Please design the spacer that holds a robot's side rail clear of its track. It stands between the hull's side plate and a 4 mm tab under the rail, two flat parallel faces 80 mm apart, and an M6 screw runs through it into the side plate. It crosses the inside of the track loop, where at the end of its swing a tyre comes within 10 mm of the screw's axis. A quarter of the robot's weight, 96 N, may hang on the rail, 82 mm out from the hull. Mud and water get everywhere. The yearly need is 160.

A piece of tube does the job: aluminium 6061, sawn square to 80 mm. The 7 mm bore lets the M6 screw through.

The outer diameter is the real choice. The tyre allows less than 20 mm, and 14 mm keeps 3 mm clear of it, enough for a skin of mud. A thicker post would stand more firmly but would soon rub.

The tightened screw makes post and hull act as one. With about 6 kN in the screw, the ring of 115 mm² is pressed with 52 MPa. Its foot starts to lift only at 6,000 x (14² + 7²) / (8 x 14) = 13 N m. The load makes 96 x 0.082 = 7.9 N m, so the joint stays shut and the screw is spared the bending. The ends must be sawn square, since they set how straight the rail stands.

The part in CadQuery (millimetres):

```python
"""Rail post."""

import cadquery as cq

HULL_HALF = 130
RAIL_Y = 212
RAIL_TAB_T = 4
POST_D = 14

result = (
    cq.Workplane("XY")
    .circle(POST_D / 2)
    .circle(7 / 2)
    .extrude(RAIL_Y - RAIL_TAB_T / 2 - HULL_HALF)
)
```
